Please design the slide that focuses a small upright microscope: 4 mm of travel, 400 a year.

Origin: lead screw axis, at the rail block's mid-height in mid-travel; z up, y toward the base plate (face at y 22.5). All in mm.

- Rail block: face y 12.5, x −36 to −16, four M3 threads 15 (x) × 10 (z) about x −26.
- Nut: flange underside z 8, four M3 threads on a 16 circle, barrel 10.2 across, reaching down 10.
- Objective: 60 g, RMS thread 4.5 long, screwed in from below at x 44, y 0.
- Lens tube: fixed, 22 across, lower end z 4, same axis. No stray light may enter between tube and objective.
- Home switch: slot 5 wide about y 16, beam at x −54.5, z 9, to be covered at the top of the travel.
- Stop pins: 4 across, x −42.5, y 12.5 to 22.5, centres z ±12. The drive can push against them with 120 N.

Nut, rail and optical axis have to stay parallel, so one block of 6061 holds all three. It is milled from both sides, cross-drilled in a jig, and anodised black against reflections.

It is 16 high, which leaves 2 to each stop pin. A 5.5 web lies on the rail block. Beside it a shoulder bears on the block's edge at x −36 and squares the carriage before the screws are tightened; a round relief clears the corner. The shoulder's end is also what meets the stop pins. At 120 N the web sees about 20 MPa at its screw holes (120 × 18.5 / 113 mm³).

The nut's bore is 10.5 and its screw holes are 3.4, so the nut can shift 0.15 each way and settle on the lead screw before its screws clamp it. The arm ends in a ring, 30 wide, round the objective's thread. From above, a 23.5 bore, 7 deep, takes the end of the lens tube. They overlap by 2 to 6 over the travel without touching, which shuts out light.

A 2 thick vane reaches to x −58 and covers the beam only near the top.

CAD program (build123d, mm):

```python
"""Focus carriage."""

import math
from build123d import *

BULKHEAD_Y = 28.5
NUT_BORE = 10.5
NUT_HOLES = 16
PLATE_Y = 22.5
RAIL_X = -26
RAIL_H = 10
BLOCK_W, BLOCK_HOLES, SHORT_BLOCK, LONG_BLOCK = 20, 15, (28.9, 10), (39.9, 16)  # length, and pitch of the holes along it
CARRIAGE_H, CARRIAGE_WEB, CARRIAGE_BOSS, VANE_TIP, VANE_T, SHOULDER_H, SHOULDER_RELIEF = 16, 5.5, 12.5, -58, 2, 7.5, 5.2
SWITCH_BEAM = 6.5
STOP_X = -42.5
OPTIC_X, BUFFER, OPTIC_T = 44, 15, 8
AXES = {"Pump": dict(x=240, y=0, plate=(191, 345, 6), z=282, height=22, block=LONG_BLOCK, travel=(-60, 0), shelf=335, side=1, screw=130, rail=(253.5, 105), switches=(290,)),
        "Lift": dict(x=220, y=0, plate=(95, 190, 6), z=175.5, height=CARRIAGE_H, block=SHORT_BLOCK, travel=(-50, 0), shelf=103, side=-1, screw=85, rail=(150, 80), switches=(120, 180)),
        "Focus": dict(x=82, y=BULKHEAD_Y - BUFFER - OPTIC_T - PLATE_Y, plate=(88, 300, OPTIC_T), z=194, height=CARRIAGE_H, block=SHORT_BLOCK, travel=(-2, 2), shelf=224,
                      side=1, screw=45, rail=(179, 80), switches=(203,))}
PUMP, LIFT, FOCUS = AXES.values()
TUBE_D = 22
LIGHT_TRAP = 23.5
RMS = 20.32
Y = Vector(0, 1, 0)
Z = Vector(0, 0, 1)
HIGH = (Align.CENTER, Align.CENTER, Align.MAX)
CLEAR = {3: 3.4, 4: 4.5}


def on(points, way):
    """Places whose z points along way."""
    return [Plane(Vector(p), z_dir=way).location for p in points]


def drill(points, way, d, depth):
    """Holes into a face that looks along way."""
    with Locations(*on(points, way)):
        Cylinder(d / 2, depth, align=HIGH, mode=Mode.SUBTRACT)


def grid(dx, dy, z=0):
    return [(sx * dx / 2, sy * dy / 2, z) for sx in (-1, 1) for sy in (-1, 1)]


def outline(*corners):
    """A face from its corners (u, v) or (u, v, radius)."""
    with BuildSketch(mode=Mode.PRIVATE) as sketch:
        with BuildLine():
            Polyline(*[c[:2] for c in corners], close=True)
        make_face()
        for corner in corners:
            if len(corner) > 2:
                fillet(sketch.vertices().sort_by_distance((*corner[:2], 0))[0], corner[2])
    return sketch.sketch


def level(points, z):
    return [(p[0], p[1], z) for p in points]


BLOCK_Y = PLATE_Y - RAIL_H
NUT_SCREWS = grid(NUT_HOLES / math.sqrt(2), NUT_HOLES / math.sqrt(2))


def block_seats(axis):
    return [(RAIL_X + u, BLOCK_Y - CARRIAGE_WEB, z) for u, z, _ in grid(BLOCK_HOLES, axis["block"][1])]


def carriage(axis, *nose, bore=NUT_BORE, screws=NUT_SCREWS):
    """The nut's boss, the web on the rail's block, the shoulder that squares it there, and the vane for the home switch."""
    front, wrap, vane, boss = BLOCK_Y - CARRIAGE_WEB, STOP_X - 2.5, PLATE_Y - SWITCH_BEAM, CARRIAGE_BOSS
    shoulder, crest, half = RAIL_X - BLOCK_W / 2, BLOCK_Y + SHOULDER_H, axis["height"] / 2
    with BuildPart(mode=Mode.PRIVATE) as body:
        with BuildSketch():
            add(outline((VANE_TIP, vane - VANE_T / 2), (wrap, vane - VANE_T / 2, 3.5), (wrap, front, 2), (-boss, front, 3), (-boss, -boss, 8), *nose, (shoulder, BLOCK_Y), (shoulder, crest),
                        (wrap + 3, crest), (wrap - 3, vane + VANE_T / 2, 5), (VANE_TIP, vane + VANE_T / 2)))
            with Locations((shoulder, BLOCK_Y + SHOULDER_RELIEF / 2)):
                Circle(SHOULDER_RELIEF / 2, mode=Mode.SUBTRACT)
            Circle(bore / 2, mode=Mode.SUBTRACT)
        extrude(amount=half, both=True)
        if screws:
            drill(level(screws, half), Z, CLEAR[3], 2 * half)
        drill(block_seats(axis), -Y, CLEAR[3], CARRIAGE_WEB)
    return body.part


boss, ring = CARRIAGE_BOSS, TUBE_D / 2 + 4
with BuildPart() as part:
    add(carriage(FOCUS, (OPTIC_X - 20, -boss, 10), (OPTIC_X - 10, -ring, 10), (OPTIC_X + ring, -ring, 12), (OPTIC_X + ring, ring, 12), (OPTIC_X - 10, ring, 10), (OPTIC_X - 20, boss, 10)))
    drill([(OPTIC_X, 0, CARRIAGE_H / 2)], Z, RMS, CARRIAGE_H)
    drill([(OPTIC_X, 0, CARRIAGE_H / 2)], Z, LIGHT_TRAP, 7)  # the lens tube dips in here, and shuts out stray light

result = part.part
```
